- Roof of an open toy buggy. It ties the tops of two side walls together, and children lift the 1.2 N car by it.
- Datum: underside, midway between its two screws; x forward along the plate, y sideways.
- Walls: 2 mm thick, at y = ±21.5, supporting the plate from x = -9.5 to 10. Each has a tab from x = -6 to 2.3, 1.8 high.
- Screws: 2 mm, with 5 mm washer heads, driven down through the middle of each tab's thickness at x = 0.
- The plate slopes down to the front by 8°.
- Room: |y| up to 52; back to x = -42.
- The motor below should be seen from above.
- May land on its roof from table height.
- Quantity: 30,000 a year.

The cover has to stop two thin walls from leaning, yet let the eye through. A flat 2 mm plywood plate, cut by laser, does both, since windows need no extra tooling.

Each wall tab gets a slot 8.5 x 2.2 mm, 0.2 mm larger than the tab each way. No separate screw hole is needed: the screw runs down inside the slot, and its 5 mm washer bears on the wood at both sides. As the tab is 1.8 mm high, the washer clamps the plate.

Between the middle windows a solid bar 13 mm wide crosses from wall to wall and holds both slots, so the tie doesn't depend on the thin frames round the windows.

The outline is 90 mm wide and 71 mm long, inside the room given, and pointed at the corners for the buggy look.

The model, in build123d:

```python
"""Rear cover."""

from build123d import *

PLY = 2                     # basswood plywood
PLAY = 0.2                  # of a tab in its slot
WALL_Y = 21.5               # middle of the walls
COVER_TAB = (-6, 2.3)                       # along the cover, from its screw
COVER_EDGE = [(-27.5, 0), (-19, 29), (-27.5, 37), (-27.5, 42), (-24.5, 45), (9, 45), (22, 37), (22, 27), (39, 23), (43.5, 0)]
COVER_MIDDLE_WINDOWS = [[(-23, 0), (-19.5, 11), (-9, 4), (-9, 0)],
                        [(4, 0), (4, 15.5), (14, 0)],
                        [(16, 0), (16, 15.5), (22.5, 5), (37, 0)]]
COVER_WINDOWS = [[(-22, 40.5), (5.5, 40.5), (17, 34), (-16, 34)],
                 [(-14.5, 28.5), (-9, 28.5), (-9, 10.5), (-18, 16)],
                 [(18, 23.5), (36, 19.5), (38.5, 6), (26.5, 10)]]


def outline(points):
    """The face inside these corners, turned to look up."""
    face = Face(Wire.make_polygon(points))
    return face if face.normal_at().Z > 0 else -face


tab_back, tab_front = COVER_TAB
with BuildPart() as cover:
    with BuildSketch():
        add(outline(COVER_EDGE))
        for window in (*COVER_MIDDLE_WINDOWS, *COVER_WINDOWS):
            add(outline(window), mode=Mode.SUBTRACT)
        with Locations(((tab_back + tab_front) / 2, WALL_Y)):
            Rectangle(tab_front - tab_back + PLAY, PLY + PLAY, mode=Mode.SUBTRACT)
        mirror(about=Plane.XZ)
    extrude(amount=PLY)

result = cover.part
```
